This part is the seat under an exhaust flap of an oil-sealed vacuum pump. Gas comes up through the seat and lifts the flap; when the flap falls back, the seat must hold it tight against 1 bar.

Take the datum on the pump's mounting pad, u sideways and v up the slope. Two gas ports of 20 mm open at u ±15, v 0. The pad has M6 threads at (±18, 39) and (±24, -20.5), and a 0.5 mm gasket lies on it. The flap is rubber, 2.5 thick, and covers u ±32 from v -14 to 50. It is clamped by the screws at v 39. The next valve's seat begins 26 mm away.

Everything lies in mineral oil at up to 80 °C. Each pump has four such valves, so we need 2,000 a year.

One large opening would let the soft flap sag into it under 1 bar, so the gas passes a grid of 18 holes, each 7 mm. Together they open 693 mm², a little more than the two ports' 628 mm². A recess 54 × 28 and 5 deep in the underside spreads the gas from the ports to all the holes.

With its countersinks, the grid ends 5.2 mm inside the flap's lower edge and 5.7 mm inside its sides, which leaves a sealing border. The holes' upper edges are countersunk by 0.3 mm so that they don't cut the rubber.

The plate is 64 × 78 × 10, milled from continuously cast iron bar. Its upper face is lapped for the flap. The two lower screws sit in counterbores 6.5 deep, under the face; the two upper holes are plain, for the screws that also clamp the flap.

The part in OpenSCAD (millimetres):

```openscad
// Valve seat. u and v are the pad's; z = 0 is the seat's underside, which lies on the gasket, 0.5 above the pad.

$fn = 96;

VALVE_L = 64;
VALVE_LOW = -28;
VALVE_TOP = 50;
VALVE_R = 3;
SEAT_T = 10;
SEAT_SINK = 6.5;
GRID = [6, 3];
GRID_D = 7;
GRID_PITCH = 9;
GRID_UP = 4;
GRID_EASE = 0.3;
PLENUM_L = 54;
PLENUM_W = 28;
PLENUM_R = 5;
PLENUM_DEPTH = 5;
CLAMP_HOLES = [[-18, 39], [18, 39]];
SEAT_HOLES = [[-24, -20.5], [24, -20.5]];
CLEARANCE = 6.6;   // M6, ISO 273
COUNTERBORE = 11;  // M6, DIN 974
GRID_HOLES = [
    for (j = [0 : GRID[1] - 1], i = [0 : GRID[0] - 1])
        [(i - (GRID[0] - 1) / 2) * GRID_PITCH,
         GRID_UP + (j - (GRID[1] - 1) / 2) * GRID_PITCH]
];
eps = 0.01;

module oblong(u0, u1, v0, v1, r) {
    offset(r = r) offset(delta = -r)
        translate([u0, v0]) square([u1 - u0, v1 - v0]);
}

module drill(d, z0, z1, at) {
    for (p = at)
        translate([p[0], p[1], z0]) cylinder(d = d, h = z1 - z0);
}

module valve_plate(low, thickness) {
    linear_extrude(thickness)
        oblong(-VALVE_L / 2, VALVE_L / 2, low, VALVE_TOP, VALVE_R);
}

module plenum() {
    oblong(-PLENUM_L / 2, PLENUM_L / 2,
           GRID_UP - PLENUM_W / 2, GRID_UP + PLENUM_W / 2, PLENUM_R);
}

module seat() {
    difference() {
        valve_plate(VALVE_LOW, SEAT_T);

        translate([0, 0, -eps]) linear_extrude(PLENUM_DEPTH + eps) plenum();
        drill(CLEARANCE, -eps, SEAT_T + eps, concat(CLAMP_HOLES, SEAT_HOLES));

        // Grid holes, eased at the top
        drill(GRID_D, -eps, SEAT_T + eps, GRID_HOLES);
        for (p = GRID_HOLES)
            translate([p[0], p[1], SEAT_T - GRID_EASE])
                cylinder(r1 = GRID_D / 2, r2 = GRID_D / 2 + GRID_EASE + eps,
                         h = GRID_EASE + eps);

        drill(COUNTERBORE, SEAT_T - SEAT_SINK, SEAT_T + eps, SEAT_HOLES);
    }
}

seat();
```
